In a toy's gearbox this shaft joins two cranks and carries a slipping clutch. Take x along the shaft from the gearbox's middle.

The cranks are two identical mouldings, with sockets from x 11 to 18 and from −11 to −18. Each crank's pin is offset from the axis parallel to the driving face in its socket, a quarter turn from the way that face looks, and the two pins must end up half a turn apart. The cranks' hubs run in the case; the shaft itself touches no bearing.

The output gear sits from x −2.1 to 0.7. It must turn on the shaft and slide 0.6 mm toward plus x. A toothed dog on its minus side must turn with the shaft, and its hub ends at x −9.5. A spring, 5.6 mm outside and 4.2 mm inside, presses the gear from x 9.2 with up to 15 N. That force must stay within the shaft. Bores will follow your diameter. The clutch turns at 70 rpm and slips at 0.05 N·m greased; dry, it passes at most 0.1 N·m. Volume: 100,000 a year.

The spring's 4.2 mm inside sets the diameter: 4 mm passes through it. Torsion is no issue: even at the 3.2 mm circlip groove, 0.1 N·m gives 16 × 100/(π × 3.2³) = 16 MPa, and the flat there raises that only somewhat.

I cold form the shaft from low-carbon steel, because that raises the collar without turning away the rest of the bar. The collar is 6 mm across, from x 9.2 to 10.6, and backs the 5.6 mm spring. At the other end a groove 3.2 mm across holds a circlip against the dog's hub. The clip must be pushed on from the side opposite the flat, so that its mouth looks toward the flat and snaps over the full 3.2 mm. Pushed on along the flat, it meets only 1.6 + 1.1 = 2.7 mm of steel, no more than its mouth, and can slip off. Spring force runs from collar to circlip, so neither cranks nor case feel it, and the clutch can be put together on the bench.

Both ends have a flat 1.1 mm from the axis, in the same plane. As each crank's pin is offset parallel to its flat, two like cranks fitted from opposite ends stand half a turn apart with no fixture. The long flat runs from the end to x −2, so it drives the dog and leaves the gear on round steel. The shaft is 36 mm long and reaches both sockets' floors.

The part in CadQuery (millimetres):

```python
"""Crank shaft. Collar and circlip take the clutch spring's force, so that none of it reaches the cranks or the case.
Drawn along z: z here is the x of the text, from the same middle, and sizes named _X are places on it."""

import cadquery as cq

GEAR_X = (-2.1, 2, 5.5, 9)
JOURNAL_X = 11
CRANK_SHAFT_D, CRANK_SHAFT_LONG, CRANK_FLAT = 4, 36, 1.1  # the flats of both ends lie in one plane, and clock the cranks
CRANK_COLLAR_D, CRANK_COLLAR_X = 6, (9.2, 10.6)
CIRCLIP_GROOVE = 3.2
CIRCLIP_T = 0.6
CIRCLIP_X = -9.5

CRANK_FLATS = (-CRANK_SHAFT_LONG / 2, GEAR_X[0] + 0.1), (JOURNAL_X - 0.2, CRANK_SHAFT_LONG / 2)
CIRCLIP_SEAT = CIRCLIP_X - CIRCLIP_T, CIRCLIP_X + 0.05


def crank_shaft_profile():
    r, collar, end, (z0, z1) = CRANK_SHAFT_D / 2, CRANK_COLLAR_D / 2, CRANK_SHAFT_LONG / 2, CRANK_COLLAR_X
    return [(0, -end), (r - 0.3, -end), (r, 0.3 - end), (r, z0), (collar, z0), (collar, z1), (r, z1), (r, end - 0.3), (r - 0.3, end), (0, end)]


shaft = cq.Workplane("XZ").polyline(crank_shaft_profile()).close().revolve(360, (0, 0, 0), (0, 1, 0))

for z0, z1 in CRANK_FLATS:
    flat = cq.Workplane("XY", origin=(CRANK_FLAT, 0, z0)).box(
        CRANK_SHAFT_D - CRANK_FLAT, 2 * CRANK_SHAFT_D, z1 - z0, centered=(False, True, False)
    )
    shaft = shaft.cut(flat)

groove = (
    cq.Workplane("XY", origin=(0, 0, CIRCLIP_SEAT[0]))
    .circle(CRANK_SHAFT_D)
    .circle(CIRCLIP_GROOVE / 2)
    .extrude(CIRCLIP_SEAT[1] - CIRCLIP_SEAT[0])
)

result = shaft.cut(groove)
```
